This rear half of a fork carries a tilting camera under a toy aircraft, 100,000 a year; sizes are in mm from the tilt axis at the centre, y rearward, z up. The front half meets it at y 0 with a 30 wide outline and takes two 1.4 × 8 screws from behind, the belly is at z 21 with two 1.4 screws at (±4.4, 9.3) and a 1.6 × 4 tongue at y 9, and a box slides up past at y 6. The head is 20 wide, has a 0.4 collar on its +x side and a spring washer on its −x side that the fork must flatten to 0.4, sweeps 7.6 upward, turns on journals of 5.6 (+x) and 4 (−x), and at straight down its flag, reaching 4.1 from the axis in the +x arm and with its upper face at z 1.8, must be stopped against 16 mN m; the −x arm holds gears with a 2 mm axle at z 7.5, a 6 × 21 motor lies across at z 14, and a plug of 5.8 × 2.8 must pass rearward at x 10.5, z 14.4.

Splitting the fork through its axes lets head, gears and motor be laid in, with half a bearing in each moulding. This half is ABS with 1.2 mm walls. Its bearings have 0.2 mm of play for the large journal and 0.1 mm for the small one and the axle.

The flag meets its stop about 3.6 mm from the axis, so 16 mN m becomes 4.4 N upward, which tends to turn this half away from the front one. The screws therefore sit low, at z 9.7, in the corners between arms and bridge, just above the head's sweep. Their heads are sunk 1.7 mm, so the box slides past. A lip 0.6 mm high in each arm lines up the halves.

A shelf 14.6 mm wide and 1.6 mm thick takes the belly's screws and tongue, with a gusset at each side. Its holes run across the mould's opening, so one slide forms them.

A 6.2 × 3.2 mm window passes the plug.

The model, in build123d:

```python
"""Fork rear.

The solid has x along the tilt axis, y up from the floor, with the axis at y 13.5, and z ahead from the split face.
TILT_Y, TONGUE_Y and the second figures of SHELF_SCREWS run rearward from the aircraft's centre, which lies 19.5 behind the axis.
"""

import math
from functools import cache
from build123d import *

WALL, THIN, RIB = 1.2, 1.0, 0.9  # shells and housings, inner walls, ribs
DRAFT, RIB_DRAFT = 1, 0.6
SKIRT = 0.62
LIP_H = 0.6
SMALL_CLEAR = 1.6
SMALL_WELL = 3.0
BOX_W = 30
BELLY_Z = 34.5
DOWEL_D = 1.6
DOWEL_PLAY = 0.1
TILT_Y, TILT_Z, FORK_R, FORK_GAP = -19.5, 13.5, 5.9, 20.8
BRIDGE_Z, FORK_SCREW_X, FORK_SCREW_Z = 23, 8.6, 23.2  # the screws lie at the roots of the arms, which stops and gears prise apart
FORK_SEAT = 4.2  # of their heads, behind the split: sunk, so that the belly box passes them
SHELF_W, SHELF_L, SHELF_T, GUSSET_H, SHELF_SCREWS = 14.6, 6, 1.6, 5, ((4.4, -10.2), (-4.4, -10.2))
TONGUE_Y, TONGUE_L = -10.5, 4  # on the belly: locates and clocks the shelf
FORK_LIP = (9.2, 19)
TRUNNION_D = 5.6
JOURNAL_D = 4
TRUNNION_PLAY, GEAR_PLAY = 0.2, 0.1  # in the bearings of the hollow trunnion, and of journal and idler
FLAG_T = 1.8
STOP_R = 3.1
MODULE = 0.5
PINION_Z = 12
IDLER_Z = 14
WHEEL_Z = 16
AXLE_D = 2
GEARMOTOR_D = 6
CRADLES = (-6, 4.5)
PINION_RELIEF_D, WHEEL_RELIEF_D, RELIEF_DEEP = 4.5, 7.8, 0.25  # room in the fork for the gate marks on these gears' inner faces
LEAD_X, LEAD_Z, LEAD_W, LEAD_H = 10.5, 27.9, 6.2, 3.2  # window in the fork that the leads' plugs pass
IDLER_AT = TILT_Z + MODULE * (WHEEL_Z + IDLER_Z) / 2
PINION_AT = IDLER_AT + MODULE * (IDLER_Z + PINION_Z) / 2
GEAR_X = -(FORK_GAP + BOX_W) / 4


def peg(x, y, root, tip, d, draft=DRAFT):
    """A drafted boss or core pin along z, d across at its tip."""
    way = math.copysign(1, tip - root)
    plane = Plane(origin=(x, y, root), x_dir=(1, 0, 0), z_dir=(0, 0, way))
    if not draft:
        return Solid.make_cylinder(d / 2, abs(tip - root), plane)
    return Solid.make_cone(d / 2 + abs(tip - root) * math.tan(math.radians(draft)), d / 2, abs(tip - root), plane)


def block(xs, ys, root, tip, draft=RIB_DRAFT, corner=0):
    """A drafted rib, pad or pocket along z, which spans xs and ys at its root."""
    with BuildPart() as solid:
        with BuildSketch(Plane.XY.offset(root)):
            with Locations((sum(xs) / 2, sum(ys) / 2)):
                sizes = abs(xs[1] - xs[0]), abs(ys[1] - ys[0])
                RectangleRounded(*sizes, corner) if corner else Rectangle(*sizes)
        extrude(amount=abs(tip - root), dir=(0, 0, math.copysign(1, tip - root)), taper=draft)
    return solid.part.solid()


def about(middle, width):
    return middle - width / 2, middle + width / 2


def tongue_prism(play, deep):
    with BuildPart() as solid:
        with BuildSketch(Plane.XY.offset(BELLY_Z)):
            with Locations((0, TONGUE_Y)):
                SlotOverall(TONGUE_L + play, DOWEL_D + play, rotation=90)
        extrude(amount=-deep)
    return solid.part.solid()


def shaft_along_x(xs, y, d):
    return Solid.make_cylinder(d / 2, abs(xs[1] - xs[0]), Plane.YZ.offset(min(xs))).translate((0, y, 0))


def fork_body(side, inset):
    """Half the fork, on its split face: y is the height above the floor, z points ahead; the half lies ahead (1) or astern (-1) of the face."""
    radius, deep = FORK_R - inset, side * (FORK_R + 1)
    with BuildPart() as body:
        with BuildSketch(Plane.YZ):
            with Locations((TILT_Z, 0)):
                Circle(radius)
                Rectangle(BELLY_Z - TILT_Z + inset, 2 * radius, align=(Align.MIN, Align.CENTER))
        extrude(amount=BOX_W, both=True)
        add(block(about(0, BOX_W - 2 * inset), (0, 2 * BELLY_Z), 0, deep), mode=Mode.INTERSECT)
        if not inset:
            cheeks = body.faces().sort_by(Axis.X)
            fillet([e for f in (cheeks[0], cheeks[-1]) for e in f.edges() if abs(e.center().Z) > 0.1 and e.center().Y < BELLY_Z - 0.1], 0.8)
        add(block(about(0, FORK_GAP + 2 * inset), (0, BRIDGE_Z + inset), 0, deep, -RIB_DRAFT), mode=Mode.SUBTRACT)
    return body.part


def fork_bearings():
    """The bores for the trunnions and the idler's axle."""
    return [*[shaft_along_x((s, s * (FORK_GAP / 2 + 1.25 * WALL)), TILT_Z, d) for s, d in ((1, TRUNNION_D + TRUNNION_PLAY), (-1, JOURNAL_D + GEAR_PLAY))],
            shaft_along_x((-BOX_W / 2 - 1, 0.5 - FORK_GAP / 2), IDLER_AT, AXLE_D + GEAR_PLAY)]


def lip(xs, ys, play):
    """A tapered lip on the inner half of a wall's split face, or with play the step that takes it."""
    grown = lambda span: (min(span) - play, max(span) + play)
    return block(grown(xs), grown(ys), 0, LIP_H + play, 5)


def under_skirt(s, outside, play):
    """A lip's span across its wall; the step for it is open inward."""
    return s * (outside - WALL - (0.2 if play else 0)), s * (outside - SKIRT)


def fork_lips(play=0):
    return [lip(under_skirt(s, BOX_W / 2, play), FORK_LIP, play) for s in (1, -1)]


def fork_boss(s, side):
    """A screw boss in the corner of bridge and arm, between the head's sweep and the motor: its outer and its inner part."""
    r, middle = SMALL_CLEAR / 2 + RIB, BRIDGE_Z + WALL / 2
    outer = block((s * (FORK_SCREW_X - r), s * BOX_W), (FORK_SCREW_Z - r, BELLY_Z), 0, FORK_R if side > 0 else -FORK_SEAT, RIB_DRAFT, r)
    return [outer & block(about(0, FORK_GAP + WALL), (0, middle), 0, side * FORK_R, 0),
            block((CRADLES[s > 0], s * (FORK_GAP + WALL) / 2), (middle, FORK_SCREW_Z + r), side * (FORK_R - WALL / 2), 0)]


def at_fork_screws(root, tip, d, draft=RIB_DRAFT):
    return [peg(s * FORK_SCREW_X, FORK_SCREW_Z, root, tip, d, draft) for s in (1, -1)]


def fork_wells():
    return [*at_fork_screws(-FORK_R, -FORK_SEAT, SMALL_WELL), *at_fork_screws(-FORK_SEAT, 0, SMALL_CLEAR)]


def fork_half(side):
    floor, inner = side * (FORK_R - WALL / 2), FORK_GAP / 2
    arm = (inner + WALL / 2, BOX_W / 2 - WALL / 2)
    with BuildPart() as half:
        add(fork_body(side, 0))
        add(fork_body(side, WALL), mode=Mode.SUBTRACT)
        # bulkhead of the gear case, cradles for the motor, screw bosses
        add(block((-inner - WALL - 0.05, -inner + 0.05), (BRIDGE_Z + WALL / 2, BELLY_Z - 0.3), floor, 0))
        add([block(about(x, WALL + 0.1), (BRIDGE_Z + WALL / 2, PINION_AT + GEARMOTOR_D / 2 + 1.2), floor, 0) for x in CRADLES])
        add([*fork_boss(1, side), *fork_boss(-1, side)])
        if side > 0:  # the stops that the head's flag meets, level and straight down
            add(block(arm, (TILT_Z - FORK_R + WALL / 2, TILT_Z - STOP_R), 0, FORK_R / 2, 0) & fork_body(side, WALL / 2))
            add(block(arm, (TILT_Z - FORK_R + WALL, TILT_Z - STOP_R), FORK_R / 2, floor, 0) & fork_body(side, WALL / 2))
        else:
            add(block(arm, (TILT_Z + FLAG_T, TILT_Z + FLAG_T + WALL), floor, -STOP_R, 0))
        add([*fork_bearings(), shaft_along_x((-inner - 1.5 * WALL, 0), PINION_AT, PINION_RELIEF_D),
             shaft_along_x((GEAR_X, RELIEF_DEEP - inner - WALL), TILT_Z, WHEEL_RELIEF_D),
             shaft_along_x((-inner + 0.1, inner + WALL), PINION_AT, GEARMOTOR_D + 0.06)], mode=Mode.SUBTRACT)
    return half.part


def shelf_pins():
    """The shelf's holes for two screws and the belly's tongue."""
    holes = [*[peg(x, y, BELLY_Z, BELLY_Z - SHELF_T - 0.5, SMALL_CLEAR, 0) for x, y in SHELF_SCREWS], tongue_prism(DOWEL_PLAY, SHELF_T + 0.5)]
    return [hole.translate((0, -TILT_Y, 0)).rotate(Axis.X, -90) for hole in holes]


@cache
def make_fork_rear():
    under, back = BELLY_Z - SHELF_T - 0.03, -FORK_R - SHELF_L
    with BuildPart() as shelf:  # it is screwed to the belly, and has a gusset on each side
        with BuildSketch(Plane.YZ):
            Polygon((BELLY_Z, -FORK_R), (under - GUSSET_H, -FORK_R), (under, back), (BELLY_Z, back), align=None)
        extrude(amount=SHELF_W, both=True)
        add(block(about(0, SHELF_W), (0, 2 * BELLY_Z), -FORK_R, back), mode=Mode.INTERSECT)
        add(block(about(0, SHELF_W - 2 * WALL), (0, under), -FORK_R, back, -RIB_DRAFT), mode=Mode.SUBTRACT)
    with BuildPart() as half:
        add(fork_half(-1))
        add([shelf.part, *fork_lips()])
        add([cover & fork_body(-1, WALL / 2) for cover in at_fork_screws(-FORK_R, THIN - FORK_SEAT, SMALL_WELL + 2 * RIB)])  # over the wells
        add([*shelf_pins(), *fork_wells(), block(about(LEAD_X, LEAD_W), about(LEAD_Z, LEAD_H), -FORK_R, WALL - FORK_R, 0, 0.4)], mode=Mode.SUBTRACT)
    return half.part


result = make_fork_rear()
```
